Each press of this button makes a pipette give one portion, so it must feel light and never jam.

Measure outward from the seat inside the rear shell where the button comes to rest. The shell's opening is 18.5 by 13.5 mm with round ends, its long side upright. The outer surface slopes there: it lies about 2.6 mm out at the lower end, 3.6 mm at the middle and 5.4 mm at the upper end. At each end of the opening a recess 5.4 mm wide runs inward from the seat, 1.1 mm deep; the two span 21.4 mm overall.

Centred below is a sealed switch. Its plunger is 3 mm across, its face 0.5 mm out from the seat, and it moves 0.75 mm. A foam ring, 25 by 18 mm outside and 13 by 8 mm inside, pushes the button outward.

A finger may press with 10 N. Ethanol wipes are routine. Quantity: 8,000 a year.

The button must stay captive, return to one height and leave the switch free at rest. It is a hollow cap of 18 by 13 mm, leaving 0.25 mm all round in the opening.

Tabs at both ends reach 1.5 mm beyond the cap. They sit in the shell's recesses and stop the button on its seat, so it cannot fall out or turn. The foam bears on the rim and tabs.

A 2 mm stem inside ends 0.75 mm out from the seat. That leaves 0.25 mm to the plunger, so the foam's push never loads the switch. Full travel is 0.25 + 0.75 = 1 mm.

The cap is 6 mm high and stands about 2.4 mm proud at its middle, so it is still 1.4 mm proud there when pressed. Its upper end stands only 0.6 mm proud, and a full press sinks that end 0.4 mm below the shell, while the middle still carries the fingertip. Its outer edge is rounded by 1.5 mm for the fingertip.

Injection-moulded PC stands the wiping. Walls of 1.4 mm, a 1.6 mm roof and 1° of draft suit a plain two-part mould. The hollow ends 7.6 mm from the centre. Tabs 3 mm long would begin at 7.5 mm, so each would jut 0.1 mm over it and catch on the core. Their inner edges are therefore set back by 0.2 mm, to 7.7 mm.

CAD program (build123d, mm):

```python
"""Step button. Its z points out of the housing. The foam seal holds its tabs against the shell, with its stem just off the switch."""

from build123d import *

BOARD_T = 1.2
HANDLE_Y = 12
BUTTON = (13, 18)
BUTTON_Y = 17.8
BUTTON_TOP = 23.8
BUTTON_TAB = (5, 3, 1.1)
TAB_SET_BACK = 0.2  # keeps the tabs' inner edges off the hollow, so that the mould's core comes out
BUTTON_GAP = 0.25
SWITCH_H = 5.1
ACTUATOR_Y = HANDLE_Y + BOARD_T + SWITCH_H


def pins(plane, places, d, length, taper=0, mode=Mode.ADD):
    """Round bosses or holes in the part being built."""
    with BuildSketch(plane) as discs:
        with Locations(*places):
            Circle(d / 2)
    extrude(discs.sketch, length, taper=taper, mode=mode)


def pads(plane, places, size, length, taper=0, mode=Mode.ADD):
    """Oblong ribs, pads or pockets in the part being built."""
    with BuildSketch(plane) as oblongs:
        with Locations(*places):
            Rectangle(*size)
    extrude(oblongs.sketch, length, taper=taper, mode=mode)


high = BUTTON_TOP - BUTTON_Y
with BuildPart() as button:
    with BuildSketch():
        SlotOverall(BUTTON[1], BUTTON[0], rotation=90)
    extrude(amount=high, taper=1)
    fillet(button.faces().sort_by(Axis.Z)[-1].edges(), 1.5)
    pads(Plane.XY, [(0, side * (BUTTON[1] + TAB_SET_BACK) / 2) for side in (1, -1)], (BUTTON_TAB[0], BUTTON_TAB[1] - TAB_SET_BACK), -BUTTON_TAB[2])
    with BuildSketch():
        SlotOverall(BUTTON[1] - 2.8, BUTTON[0] - 2.8, rotation=90)
    extrude(amount=high - 1.6, taper=1, mode=Mode.SUBTRACT)
    pins(Plane.XY.offset(ACTUATOR_Y + BUTTON_GAP - BUTTON_Y), [(0, 0)], 2, BUTTON_TOP - ACTUATOR_Y - 1, -1)

result = button.part
```
